One turn of this shaft takes one sheet off a stack. Positions run along its axis from the middle; minus is the gear end.

- Flanged bushes, 6 mm bore: flange faces at −124.5 and +112.5, bores 4 mm long.
- Gear, 11 mm long, from −113.3; its 1.5 mm nose touches a cam. Cams, 5 mm thick, from 106.8 outward at both ends. All have D-bores of 10 to 10.15 mm with the flat at least 3.5 mm from the axis.
- Rubber tyre at −74: 15 wide, 2.5 thick, finished diameter 32 with a flat 13 from the axis. Seen from the gear end, this flat faces 145 degrees clockwise from the D's. The tyre is stretched on and must not creep sideways.
- A loose collar, 14.3 mm bore, turns freely from −82.9 to −106.6.
- A paper guide lies 16.4 mm from the axis. Toward the tyre's flat, nothing may pass 13 mm.
- 0.33 N m; 6 N sideways at the tyre. 300 a year.

Two D-ends, two journals, a D-shaped tyre seat and its angle to the drive flat would take many set-ups on a metal bar. Sintered PA12 gives them in one piece without a mould, which suits 300 a year.

The body is 14 mm thick and smooth where the collar turns. Between bushes 241 mm apart, 6 N at the tyre bends it about 6 x 52² x 189²/(3 x 1,700 x 1,886 x 241) = 0.25 mm. The body's ends at 106.8 mm are the cams' shoulders.

The drive ends are 9.8 mm with a flat 3.4 mm from the axis, so the bores slide on. Even as an 8.3 mm round, 0.33 N m gives only 3 MPa. The journals are 5.8 mm.

The tyre's seat is 27 mm with its flat at 10.5 mm, and a ring 0.8 mm higher on each side keeps the tyre from creeping. Two collars, 30 and 26 mm, have flats 10 mm from the axis, facing as the tyre's does, so they also clear a passing sheet. The body also has shallow bays and a small fin.

The part in CadQuery (millimetres):

```python
"""Pick shaft."""

import math

import cadquery as cq

NEAR_WALL = -125.5
FAR_WALL = 114.5
WALL = 3
PICK_D, PICK_HALF, PICK_END_D, PICK_FLAT, JOURNAL_D = 14, 106.8, 10, 1.5, 6
PICK_BAYS, PICK_FIN_Y = [-62, -51, -26, -15, *range(14, 100, 11)], 35
COLLARS = [(3, 30), (-31, 26)]  # y, diameter
TYRE_Y, TYRE_W, TYRE_D, TYRE_T, TYRE_RING, TYRE_FLAT, TYRE_FLAT_WAY = -74, 15, 32, 2.5, 1.2, 13, -55
CAM_T = 5
GEAR_L = 11
GEAR_NOSE = 1.5  # on the gear; it touches the cam
INNER_GEARS = -PICK_HALF - CAM_T - GEAR_NOSE


def side(y):
    """Workplane in x and z."""
    return cq.Workplane("XZ", origin=(0, y, 0))


def flatted(d, to_flat, way, start, stop):
    """A disc from y = start to stop with one flat, which faces that way."""
    half = math.degrees(math.acos(2 * to_flat / d))
    a, b, c = (
        (d / 2 * math.cos(math.radians(t)), d / 2 * math.sin(math.radians(t)))
        for t in (way + half, way + 180, way + 360 - half)
    )
    return side(start).moveTo(*a).threePointArc(b, c).close().extrude(start - stop)


SIDES = (-1, 1)


def pick_end(play, start, stop):
    d = PICK_END_D + play
    return flatted(d, d / 2 - PICK_FLAT, 90, start, stop).edges("|Y").edges(">Z").fillet(1.7)


def tyre_seat(start, stop, grow=0):
    return flatted(TYRE_D - 2 * TYRE_T + 2 * grow, TYRE_FLAT - TYRE_T + grow, TYRE_FLAT_WAY, start, stop)


# its flat drives the cams and takes the gear
shaft = pick_end(-0.2, INNER_GEARS - GEAR_L, PICK_HALF + CAM_T).faces("<Y or >Y").edges().chamfer(0.5)

journal_start, journal_stop = NEAR_WALL - WALL - 1, FAR_WALL + WALL + 1
journals = (
    side(journal_start)
    .circle((JOURNAL_D - 0.2) / 2)
    .extrude(journal_start - journal_stop)
    .faces("<Y or >Y")
    .edges()
    .chamfer(0.5)
)
shaft = shaft.union(journals)
shaft = shaft.union(side(0).circle(PICK_D / 2).extrude(PICK_HALF, both=True))

# shallow bays leave cross ribs
top_bays = (
    cq.Workplane("XY", origin=(0, 0, PICK_D / 2 - 1.5))
    .pushPoints([(0, y + 4.5) for y in PICK_BAYS])
    .rect(6, 9)
    .extrude(PICK_D)
)
side_bays = (
    cq.Workplane("YZ", origin=(1.5 - PICK_D / 2, 0, 0))
    .pushPoints([(y + 4.5, 0) for y in PICK_BAYS])
    .rect(9, 6)
    .extrude(-PICK_D)
)
shaft = shaft.cut(top_bays).cut(side_bays)

for y, d in COLLARS:
    shaft = shaft.union(flatted(d, TYRE_FLAT - 3, TYRE_FLAT_WAY, y - 1.5, y + 1.5))

fin = (
    side(PICK_FIN_Y)
    .polyline([(3, 4), (11, 9), (14, 3), (5, -3)])
    .close()
    .extrude(0.8, both=True)
    .edges("|Y")
    .edges(">X or >Z")
    .fillet(1)
)
shaft = shaft.union(fin)

shaft = shaft.union(tyre_seat(TYRE_Y - TYRE_W / 2, TYRE_Y + TYRE_W / 2))
for s in SIDES:  # the tyre is stretched on between two rings
    shaft = shaft.union(tyre_seat(TYRE_Y + s * TYRE_W / 2, TYRE_Y + s * (TYRE_W / 2 + TYRE_RING), 0.8))

result = shaft
```
